A wire of 0.25 to 2.5 mm² is pushed down into a plug and has to stay there: 10 N of pull on the thinnest, 50 N on the thickest. Your part presses it against a current bar. It carries no current.

It lives in a folded metal frame. With z = 0 at the plug's rim:

- bar face at x = −1.6
- floor at z = 1.4, from x = −0.5 to 2.8
- back at x = 8.15, from z = 8.4 to 12
- roof at z = 13.1, from x = 4 to 7
- side wall at y = 1.4; the other side is open to y = −2, and the spring is slipped in from there

The wire comes down between the bar and x = 1.3. To free it, a pusher with a rounded toe (radius 0.45 mm, centred at x = 1.9, lowest point z = 7.9) moves down 3 mm, and the spring must push it back. Air is 0 to 50 °C. Quantity: 225,000 a year.

The frame gives a corner to brace against and a floor to slide on, so the spring can be one long bent strip that uses all its length. I take full-hard 301 stainless, 0.45 x 3.1 mm, sheared from strip of its own width and formed on a multi-slide. The inner bend radius is 1.8 mm, four thicknesses.

The tail lies on the floor. The back leans 20° up to a bow that sits in the corner of roof and back. From there the strip drops, turns at a knee and runs as a straight leg under the toe to the bar. Because the tail can slide, the whole back bends along with the bow, which spreads the strain.

The leg slopes 20° down toward the bar. A wire going in bends it away; a wire pulled up draws its edge tighter.

Formed to its fitted shape, the spring would touch toe and bar without force, and the first press would leave it slack. So it is formed with the bow 5° more open, a turn of 195° instead of 200°. Its free leg then reaches 0.4 mm past the toe's face and 0.3 mm past the bar's, and the spring goes into the frame under load. The program draws both shapes: free_spring is the one to form, result is the spring as fitted.

Full pusher stroke passes the elastic limit, so the first press sets the bow and uses up some of those 5°. The first springs must show that the pusher still comes all the way back. Holding 50 N depends on the edge's bite and needs a pull test.

CAD program (CadQuery, mm):

```python
"""Clamp spring. As fitted: the bow lies in the frame's corner and the tail slides on its floor, so that the whole back bends."""

from math import copysign, cos, radians, sin
import cadquery as cq

FLOOR_H = 0.8
CONTACT_T = 0.6
CONTACT_W = 4
CONTACT_X = -1.6
SPRING_T, SPRING_W, SPRING_R, SPRING_DROP, SPRING_TAIL, BOW_X, BOW_Z = 0.45, 3.1, 1.8, 1.1, 4, 5.9, 10.85
SPRING_SLANT = 20
SPRING_LEAN = 20
SPRING_RISE = 2
SPRING_PRELOAD = 5  # degrees by which the free bow is more open
SLANT, LEAN, RISE = radians(SPRING_SLANT), radians(SPRING_LEAN), radians(SPRING_RISE)
BOW_MID, BOW_OUT, SPRING_Y = SPRING_R + SPRING_T / 2, SPRING_R + SPRING_T, (SPRING_W - CONTACT_W) / 2
SPRING_BACK = (BOW_Z - FLOOR_H - CONTACT_T - BOW_OUT * cos(RISE) - SPRING_TAIL * sin(RISE)) / cos(LEAN)
SPRING_END = (BOW_X - SPRING_BACK * sin(LEAN) + BOW_MID * sin(RISE) - SPRING_TAIL * cos(RISE), FLOOR_H + CONTACT_T + SPRING_T / 2 * cos(RISE))
KNEE_X = BOW_X - 2 * BOW_MID
SPRING_LEG = (KNEE_X + SPRING_R * sin(SLANT) - CONTACT_X) / cos(SLANT)
SPRING_PATH = [(SPRING_TAIL, 90 - SPRING_LEAN - SPRING_RISE), (SPRING_BACK, 180 + SPRING_LEAN), (SPRING_DROP, SPRING_SLANT - 90), (SPRING_LEG, 0)]
FREE_PATH = [SPRING_PATH[0], (SPRING_BACK, 180 + SPRING_LEAN - SPRING_PRELOAD), *SPRING_PATH[2:]]


def bent_strip(plane, start, heading, path, radius, thickness):
    """The side view of a strip whose middle line runs straight and turns left, step by step."""
    (x, y), a = start, radians(heading)
    left, right = [], []

    def station():
        dx, dy = thickness / 2 * sin(a), thickness / 2 * cos(a)
        left.append((x - dx, y + dy))
        right.append((x + dx, y - dy))

    station()
    for straight, turn in path:
        x, y = x + straight * cos(a), y + straight * sin(a)
        station()
        if turn:
            r = copysign(radius + thickness / 2, turn)
            # the middle and the end of the bend
            for _ in range(2):
                b = a + radians(turn) / 2
                x, y, a = x + r * (sin(b) - sin(a)), y - r * (cos(b) - cos(a)), b
                station()

    side = plane.moveTo(*right[0])
    for edge in (left, right[::-1]):
        side = side.lineTo(*edge[0]).lineTo(*edge[1])
        for i in range(2, len(edge), 3):
            side = side.threePointArc(edge[i], edge[i + 1]).lineTo(*edge[i + 2])
    return side.close()


spring = bent_strip(
    cq.Workplane("XZ", origin=(0, SPRING_Y, 0)), SPRING_END, SPRING_RISE, SPRING_PATH, SPRING_R, SPRING_T
).extrude(SPRING_W / 2, both=True)

# the shape to form; toe and bar press it into the fitted one
free_spring = bent_strip(
    cq.Workplane("XZ", origin=(0, SPRING_Y, 0)), SPRING_END, SPRING_RISE, FREE_PATH, SPRING_R, SPRING_T
).extrude(SPRING_W / 2, both=True)

result = spring
```
